- Body of a 3.8 kW servo motor: holds the stator, joins front flange to rear plate, and sheds heat. No fan.
- Distances run back from the flange's face. Stator: 110 mm across, from 33 to 123 mm. Rear plate at 155 mm.
- Centring spigots: 107.9 mm in front, 109.8 mm behind, both 4 mm long.
- Screws: four M5 in front at (-35, 58) and its quarter turns, four M4 behind at (35, 58) likewise.
- The 130 mm square flange is bolted on by four M8 on a 145 mm circle, with 13 mm heads that are reached from behind.
- On top, at 137 mm: a socket base with four M3 on a 30 mm square and a 22 mm lead passage.
- Another motor begins 83 mm above the axis.
- Peak torque 32.5 Nm. Yearly: 300.

The same section runs the whole length, so an extrusion in 6063-T6 gives the outside shape for the price of a simple die, and it conducts heat well. It is cut to 155 mm, bored, tapped and painted.

The section is 130 mm square with its corners notched, which leaves a straight way to the M8 heads. About 10 mm of wall remains round the stator, at the flats and in the notches.

The rear bore is 109.9 mm, so the heated frame shrinks on the 110 mm stator. The bore narrows to 108 mm at 33 mm from the front, and that shoulder sets the stator's position. Aluminium grows faster than steel, and the 0.1 mm fit is lost near 100 °C. A cross hole for a 4 mm pin at mid-stack therefore keeps the stator from turning when hot.

CAD program (build123d, mm):

```python
"""Main frame. Z runs forward along the shaft and Y is up; the frame's front end, from which the brief measures back, is at Z = -11."""

import functools
import math
from build123d import *

def polar(radius, angle, centre=(0, 0)):
    return centre[0] + radius * math.cos(math.radians(angle)), centre[1] + radius * math.sin(math.radians(angle))


def circle_of(radius, count, first=0, centre=(0, 0)):
    return [polar(radius, first + 360 * k / count, centre) for k in range(count)]


def square_of(side, centre=(0, 0)):
    return circle_of(side / math.sqrt(2), 4, 45, centre)


def pinwheel(across, up):
    return [(across, up), (-up, across), (-across, -up), (up, -across)]


SHRINK_FIT = 0.1  # the stator in its heated frame: it stays tight to 98 C
EDGE = 0.5
PITCH = {2.5: 0.45, 3: 0.5, 4: 0.7, 5: 0.8, 6: 1, 8: 1.25, 10: 1.5, 12: 1.75}
MAIN_SIZE = 130
MAIN_EAR = 43
MAIN_NOTCH = 11
MAIN_EDGE = 1
MAIN_BEVEL = 3
MAIN_FLANGE = -11
MAIN_FRAME_END = -166
MAIN_TIE = (35, 58)
MAIN_TIES = pinwheel(*MAIN_TIE)
FRONT_TIES = pinwheel(-MAIN_TIE[0], MAIN_TIE[1])
FRAME_TAP = 17
MAIN_STATOR, MAIN_STACK_AT = (66, 110, 90), -134  # bore, outside, stack
STATOR_STOP, STATOR_PIN_ANGLE = 1, -45  # a shoulder, and a spring pin tight in the yoke behind a tooth, locate each stator
MAIN_PIN = (4, 12, 5)
SOCKET_SCREWS = square_of(30)
LEAD_HOLE_D = 22
POWER_AT = -148
ON_BASE = (Align.CENTER, Align.CENTER, Align.MIN)


def corners(outline, inward):
    """The vertices at which an outline turns sharply inward, or outward."""
    face, found = outline.face(), []
    for vertex in outline.vertices():
        inside = sum(face.is_inside((*polar(0.05, 15 * k + 1, (vertex.X, vertex.Y)), vertex.Z)) for k in range(24))
        if inside > 12 if inward else inside < 12:
            found.append(vertex)
    return found


def grown(sketch, by=0):
    """An outline of plain lines and arcs, anticlockwise, moved outward where it is smooth."""
    wire = sketch.face().outer_wire()
    runs = [[edge @ t for t in (0, 0.5, 1)] + [edge.geom_type == GeomType.LINE] for edge in wire.order_edges()]
    if sum(a.cross(b).Z + b.cross(c).Z for a, b, c, _ in runs) < 0:
        runs = [[c, b, a, straight] for a, b, c, straight in runs[::-1]]
    edges = [Edge.make_line(a, c) if straight else Edge.make_three_point_arc(a, b, c) for a, b, c, straight in runs]
    moved = [[edge @ t + (edge % t).cross(Vector(0, 0, by)) for t in (0, 0.5)] for edge in edges]
    return Face(Wire([Edge.make_line(a, c) if run[3] else Edge.make_three_point_arc(a, b, c) for run, (a, b), (c, _) in zip(runs, moved, moved[1:] + moved[:1])]))


def around(centre, points):
    return [(centre[0] + x, centre[1] + y) for x, y in points]


def bore(centres, d, start, end, lead_in=False, on=Plane.XY, edge=EDGE):
    """Holes square to a plane, from one station to another, with a chamfer at the mouth if wanted."""
    way = on.z_dir * math.copysign(1, end - start)
    with Locations([Plane(on.from_local_coords((*centre, start)), x_dir=on.x_dir, z_dir=way) for centre in centres]):
        Cylinder(d / 2, abs(end - start), align=ON_BASE, mode=Mode.SUBTRACT)
        if lead_in:
            Cone(d / 2 + edge, d / 2, edge, align=ON_BASE, mode=Mode.SUBTRACT)


def tapped(centres, d, start, depth, on=Plane.XY):
    """Blind threads of a signed depth, drilled two pitches deeper."""
    bore(centres, d, start, start + depth, on=on)
    bore(centres, d - PITCH[d], start, start + depth + math.copysign(2 * PITCH[d], depth), on=on)


def prism(outline, start, end, mode=Mode.ADD):
    extrude(outline.moved(Pos(0, 0, start)), end - start, dir=(0, 0, 1), mode=mode)


def frame_outline(size, ear, notch, edge, bevel=0):
    """A square motor section with its corners notched for the flange screws."""
    with BuildSketch() as outline:
        Rectangle(size, 2 * ear)
        Rectangle(2 * ear, size)
        if bevel:
            chamfer(corners(outline, False), bevel)
        fillet(corners(outline, False), edge)
        fillet(corners(outline, True), notch)
    return grown(outline.sketch)


@functools.cache
def main_outline():
    return frame_outline(MAIN_SIZE, MAIN_EAR, MAIN_NOTCH, MAIN_EDGE, MAIN_BEVEL)


TOP = Plane((0, 0, 0), x_dir=(0, 0, 1), z_dir=(0, 1, 0))  # on a motor's upper side: X along the shaft
AXIS = [(0, 0)]
SOCKET_TAP = 7
MAIN_STACK_END = MAIN_STACK_AT + MAIN_STATOR[2]
PIN_SIDE = Plane((0, 0, 0), x_dir=(0, 0, 1), z_dir=(*polar(1, STATOR_PIN_ANGLE), 0))


def stator_seat(stator, pin, rear, shoulder, front):
    """The bore from the rear up to the stator's shoulder, the narrower one in front of it, and the pin's hole"""
    bore(AXIS, stator[1] - SHRINK_FIT, rear, shoulder, True)
    bore(AXIS, stator[1] - 2 * STATOR_STOP, front, rear, True)
    bore([(shoulder - stator[2] / 2, 0)], pin[0], stator[1], 0, on=PIN_SIDE)


with BuildPart() as frame:
    prism(main_outline(), MAIN_FRAME_END, MAIN_FLANGE)
    stator_seat(MAIN_STATOR, MAIN_PIN, MAIN_FRAME_END, MAIN_STACK_END, MAIN_FLANGE)
    tapped(MAIN_TIES, 4, MAIN_FRAME_END, FRAME_TAP)
    tapped(FRONT_TIES, 5, MAIN_FLANGE, -FRAME_TAP)
    bore([(POWER_AT, 0)], LEAD_HOLE_D, MAIN_SIZE / 2, 0, on=TOP)
    tapped(around((POWER_AT, 0), SOCKET_SCREWS), 3, MAIN_SIZE / 2, -SOCKET_TAP, on=TOP)

result = frame.part
```
